An energy chain brings the wrist's cables to a ram that moves up and down at 0.5 m/s. Its moving end needs a bracket on the ram.

- Datum: the ram's side face and the lower of two M5 threads in it. The second is 30 mm above.
- The chain's end link stands on a plane square to that face, 88 mm to the left of the line of the threads, seen facing it. The ram's face ends 25 mm to the left of that line.
- The link's two M5 screws are 76 mm apart, centred 75 mm out from the face and 55 mm below the lower thread.
- Load: about 50 N from chain and cables, reversing with each stroke.
- 20 a year; dusty.

Two faces at right angles, lightly loaded, call for a folded angle. It is 5 mm S235 sheet, laser-cut and bent once to an inside radius of 5 mm.

One leg, 100 mm wide, lies on the ram and reaches from the screws to the chain's plane. The other stands out 122 mm, which leaves 9 mm beyond the outer link screw. The angle is 120 mm long, so it covers both the ram's screws and the link's, which sit lower.

The thickness serves the threads: the link's M5 screws are tapped straight into the sheet, so no nuts are needed behind it. Strength is no issue. The load runs up and down, so it bends the standing leg on edge, at 0.3 MPa, and twists the other where that stands clear of the ram. 50 N at 75 mm is 3.8 N m, about 4 MPa of shear in a 120 x 5 mm section. The ram's two screws pass through 5.5 mm holes.

The model, in CadQuery:

```python
"""Z chain arm. The ram's side face is z = 0, and +y is up; the chain's plane is x = 0, and the ram's lower thread is at x = 88, y = 15."""

import math
import cadquery as cq


def grid(xs, ys):
    return [(x, y) for x in xs for y in ys]


def both(half, middle=0):
    return (middle - half, middle + half)


CLEAR = {3: 3.4, 4: 4.5, 5: 5.5, 6: 6.6, 8: 9, 10: 11, 12: 13.5, 16: 18}
BRIDGE_X = -665
SADDLE_Y = 330
TUBE = 100
GUIDE = {25: dict(top=40), 20: dict(top=30)}
SEAT_T = 20
BRIDGE_FACE = BRIDGE_X - TUBE / 2
SADDLE_T = 25
SADDLE_BACK = BRIDGE_FACE - SEAT_T - GUIDE[25]["top"]
SADDLE_FACE = SADDLE_BACK - SADDLE_T
RAM = (80, 160)
RAM_Z = 1850
RAM_X = SADDLE_FACE - GUIDE[20]["top"] - RAM[0] / 2
Z_BEND = 195
Z_CHAIN = (60, 40, 56, [(390, 0), (math.radians(184) * Z_BEND, 184), (688, 0), (100, -4), (100, 0)])
END_LINK_BACK = 35
ANGLE_T = 5
Z_CHAIN_AT = (-655, 175, 2470)
Z_ARM, Z_ARM_L, Z_ARM_Z, Z_ARM_SCREWS = (100, 122), 120, 1965, grid([-15], (130, 160))
UP = (0, 0, 1)
FRONT = (0, -1, 0)


def folded(sizes, length, t):
    """Sheet bent at a radius of t: a web along x, and a leg up from its first edge."""
    web, first = sizes
    return (
        cq.Workplane("XZ")
        .moveTo(web, 0)
        .lineTo(web, t)
        .lineTo(2 * t, t)
        .tangentArcPoint((t, 2 * t), relative=False)
        .lineTo(t, first)
        .lineTo(0, first)
        .lineTo(0, 2 * t)
        .tangentArcPoint((2 * t, 0), relative=False)
        .close()
        .extrude(length / 2, both=True)
    )


def chain_end(chain):
    """Place of the moving end, from the fixed end."""
    x = y = heading = 0
    for length, turn in chain[3]:
        swing = math.radians(turn)
        chord = length if not swing else 2 * length / swing * math.sin(swing / 2)
        x, y = x + chord * math.cos(heading + swing / 2), y + chord * math.sin(heading + swing / 2)
        heading += swing
    return (x, y, 0)


def ears(chain):
    """The screws of a moving end link lie beside the chain."""
    return both(chain[0] / 2 + 8)


Z_CHAIN_START = cq.Plane(origin=Z_CHAIN_AT, xDir=UP, normal=FRONT)

end = Z_CHAIN_START.toWorldCoords(chain_end(Z_CHAIN))
ram_side = cq.Workplane("XY", origin=(RAM_X - end.x - Z_CHAIN[1] / 2, RAM_Z - Z_ARM_Z, ANGLE_T))
chain_side = cq.Workplane("YZ", origin=(ANGLE_T, 0, SADDLE_Y - RAM[1] / 2 - end.y))

result = (
    folded(Z_ARM, Z_ARM_L, ANGLE_T)
    .copyWorkplane(ram_side)
    .pushPoints(Z_ARM_SCREWS)
    .hole(CLEAR[5], ANGLE_T)
    .copyWorkplane(chain_side)
    .pushPoints(grid([end.z - END_LINK_BACK - Z_ARM_Z], ears(Z_CHAIN)))
    .hole(5, ANGLE_T)
)
```
